A tracked mower of up to 490 kg needs a front member that closes its chassis and meets boughs or fence rails above the cutting deck. Positions are from the machine's middle (x), with y to the rear and z above the floor, in mm.

- Joins two chassis tubes, 35 mm outside, at (±460, −298, 403). Their centre lines climb forward at 15 degrees, and it carries on in that plane.
- Its front run lies at y −578, z 478.
- Lamp brackets are welded under the front run, the outermost at x ±371; two hood bars stand on it at x ±60.
- The tracks can push the machine with 4.8 kN before they slip, all of it on the middle of the front run.
- Outdoors, scraped by branches. 200 a year.

A single U-bent tube carries the chassis line round the front with no joint at the corners, where a knock would load a weld most. It is S355, 35 mm outside to match the tubes that it butts against.

The corners have a 90 mm radius, so the front run is straight out to x ±370, about as far as the outermost lamp brackets. Both bends lie in the one sloping plane, so the tube needs no twist between them.

With its continuous corners the front run works nearly as a built-in beam: 4,800 × 0.92 / 8 = 552 N·m. A 4 mm wall, 2.72 cm³, sees 203 MPa, and somewhat more because the corners give a little. That leaves a good part of the 355 MPa yield for blows. A 2.5 mm wall would already start at 285 MPa.

The model, in build123d:

```python
"""Bumper."""

import math
from collections import namedtuple
from build123d import *

def sin(degrees):
    return math.sin(math.radians(degrees))


def cos(degrees):
    return math.cos(math.radians(degrees))


def tan(degrees):
    return math.tan(math.radians(degrees))


def polar(length, degrees, start=(0, 0)):
    return start[0] + length * cos(degrees), start[1] + length * sin(degrees)


SIDES = (1, -1)  # left, right
TRACK_X = 590
BEAM_D = 60
BEAM_WALL = 4
BEAM_FRONT = 62
BEAM_TURN = 20
BEAM_BEND = 150
DRIVE_X, DRIVE_T, HEEL_U, HEEL_BEND, HEEL_HALF = 490, 10, 688, 23, 32  # outer face of the drive plate
TUBE = 35
CAGE_WALL, RAIL_WALL, POST_WALL = 2.5, 4, 3
NOTCH_D, NOTCH_SET, EAR = 35.5, 0.22, 11.5  # a tube's notch lies NOTCH_SET past the other tube's middle, and its ears stop EAR short of it
RAIL_X, RAIL_Z, KINK_Y, SEAM_Y, RISE = 460, 381, -217, -298, 15
BUMPER_Y, BUMPER_BEND = -578, 90
RAIL_CORNER_Y, RAIL_TURN, REAR_Y = 435, 40, 706
RING_X, RING_Y, RING_Z, RING_END_Y = 305, -396, 697, 470
HOOP_X, HOOP_Y, HOOP_Z = 258, 330, 792
ARCH_PEAK = (-22, 808)
ARCH_R = 1700
POST, POST_YS = 22, (-238, 355)
HOOK_D = 12
HOOK_R = 22
CHEEK_X = 468
FRONT_Y = -745
FACET_X = 190
FACET = 7.5
ROD_D = 8
SKID_D = 16
SKID = ((-693, 213), (-585, 168), (-440, 140))
STRAP_ROD = (6, 60, 35)


def slope_z(y):
    """Height of the bumper's middle."""
    return RAIL_Z + (KINK_Y - y) * tan(RISE)


def front_y(x, middle=FRONT_Y):
    """y of a line that follows the deck's three front facets."""
    return middle + max(abs(x) - FACET_X, 0) * tan(FACET)


def on_heel(along, out=0):
    """(x, u) of a point on the drive plate's folded heel, that far from its inner face."""
    return polar(along, BEAM_TURN, polar(HEEL_BEND + out, BEAM_TURN - 90, (DRIVE_X + HEEL_BEND, HEEL_U)))


BUMPER_Z = slope_z(BUMPER_Y)
BEAM_END = on_heel(HEEL_HALF, DRIVE_T)
ROD_CRANK_X = CHEEK_X - 28  # beyond this the chain rods run square to the cheeks
Bent = namedtuple("Bent", "corners radius d wall notches", defaults=(TUBE, CAGE_WALL, (None, None)))
ALONG_X, ALONG_Y = (1, 0, 0), (0, 1, 0)


def both_ways(half):
    return [*half, *[(-x, y, z) for x, y, z in reversed(half)]]


def post_path(y, foot_axis):
    foot = max(slope_z(y), RAIL_Z)
    return Bent([(0, 0, foot - RING_Z), (0, 0, 0), (RING_X - RAIL_X, 0, 0)], 55, POST, POST_WALL, (foot_axis, ALONG_Y))


def rail_x(y):
    """x of the rail's middle where it runs in to the rear."""
    return RAIL_X - (y - RAIL_CORNER_Y) * tan(RAIL_TURN)


RAIL = [(RAIL_X, SEAM_Y, slope_z(SEAM_Y)), (RAIL_X, KINK_Y, RAIL_Z), (RAIL_X, RAIL_CORNER_Y, RAIL_Z), (rail_x(REAR_Y), REAR_Y, RAIL_Z), (0, REAR_Y, RAIL_Z)]
RING_FOOT_Y = RAIL_CORNER_Y + (RAIL_X - RING_X) / tan(RAIL_TURN)
BENT = {
    "rail left": Bent(RAIL, 70, wall=RAIL_WALL),
    "rail right": Bent([(-x, y, z) for x, y, z in RAIL], 70, wall=RAIL_WALL),
    "bumper": Bent(both_ways([(RAIL_X, SEAM_Y, slope_z(SEAM_Y)), (RAIL_X, BUMPER_Y, BUMPER_Z)]), BUMPER_BEND, wall=RAIL_WALL),
    "cross tube": Bent(both_ways([(RAIL_X, 0, 0)]), 0, wall=RAIL_WALL, notches=(ALONG_Y, ALONG_Y)),
    "top ring": Bent(both_ways([(RING_X, RING_FOOT_Y, RAIL_Z), (RING_X, RING_END_Y, RING_Z), (RING_X, RING_Y, RING_Z)]), 90, notches=[(-s * sin(RAIL_TURN), cos(RAIL_TURN), 0) for s in SIDES]),
    "hoop": Bent(both_ways([(RING_X, 0, RING_Z - HOOP_Z), (HOOP_X, 0, 0)]), 70, notches=(ALONG_Y, ALONG_Y)),
    "arch": Bent([(0, RING_Y, RING_Z), (0, *ARCH_PEAK), (0, HOOP_Y, HOOP_Z)], ARCH_R, notches=(ALONG_X, ALONG_X)),
    "front post left": post_path(POST_YS[0], (0, cos(RISE), -sin(RISE))),
    "front post right": post_path(POST_YS[0], (0, cos(RISE), sin(RISE))),
    "rear post": post_path(POST_YS[1], ALONG_Y),
    "hook": Bent([(0, 42, 0), (0, -HOOK_R, 0), (0, -HOOK_R, -2 * HOOK_R - 4), (0, 62, -2 * HOOK_R - 4)], HOOK_R, HOOK_D, 0),
    "beam": Bent([(0, BEAM_FRONT, 0), (0, BEAM_END[1] - (TRACK_X - BEAM_END[0]) / tan(BEAM_TURN), 0), (BEAM_END[0] - TRACK_X, BEAM_END[1], 0)], BEAM_BEND, BEAM_D, BEAM_WALL),
    "chain rod": Bent(both_ways([(CHEEK_X, front_y(ROD_CRANK_X, 0), 0), (ROD_CRANK_X, front_y(ROD_CRANK_X, 0), 0), (FACET_X, 0, 0)]), 24, ROD_D, 0),
    "skid": Bent([(0, y, z) for y, z in SKID], 100, SKID_D, 0),
    "strap rod": Bent([(0, 0, 0), (0, 0, STRAP_ROD[1])], 0, STRAP_ROD[0], 0),
}


def bore(d, at, along, depth, mode=Mode.SUBTRACT):
    """A round hole in the open part."""
    add(Solid.make_cylinder(d / 2, depth, Plane(origin=at, z_dir=along)), mode=mode)


def tube_points(bent):
    """The corner points of a tube as it leaves the bender: a notched end is EAR short."""
    points = [Vector(p) for p in bent.corners]
    for end, nearest, notch in ((0, 1, bent.notches[0]), (-1, -2, bent.notches[1])):
        if notch:
            points[end] += (points[nearest] - points[end]).normalized() * EAR
    return points


def notch_cuts(bent):
    """Where the hole saw starts at each notched end, and its direction."""
    corners = [Vector(p) for p in bent.corners]
    ends = zip((corners[0], corners[-1]), (corners[1], corners[-2]), bent.notches)
    return [(end + (end - nearest).normalized() * NOTCH_SET - Vector(notch) * TUBE, Vector(notch)) for end, nearest, notch in ends if notch]


def bent_tube(bent):
    points = tube_points(bent)
    with BuildLine(mode=Mode.PRIVATE) as path:
        FilletPolyline(*points, radius=bent.radius) if bent.radius else Line(*points)
    with BuildSketch(Plane(origin=points[0], z_dir=points[1] - points[0]), mode=Mode.PRIVATE) as section:
        Circle(bent.d / 2)
        if bent.wall:
            Circle(bent.d / 2 - bent.wall, mode=Mode.SUBTRACT)
    sweep(section.sketch, path.wire())
    for start, way in notch_cuts(bent):
        bore(NOTCH_D, start, way, 2 * TUBE)


name = "bumper"

with BuildPart() as tube:
    bent_tube(BENT[name])

result = tube.part
```
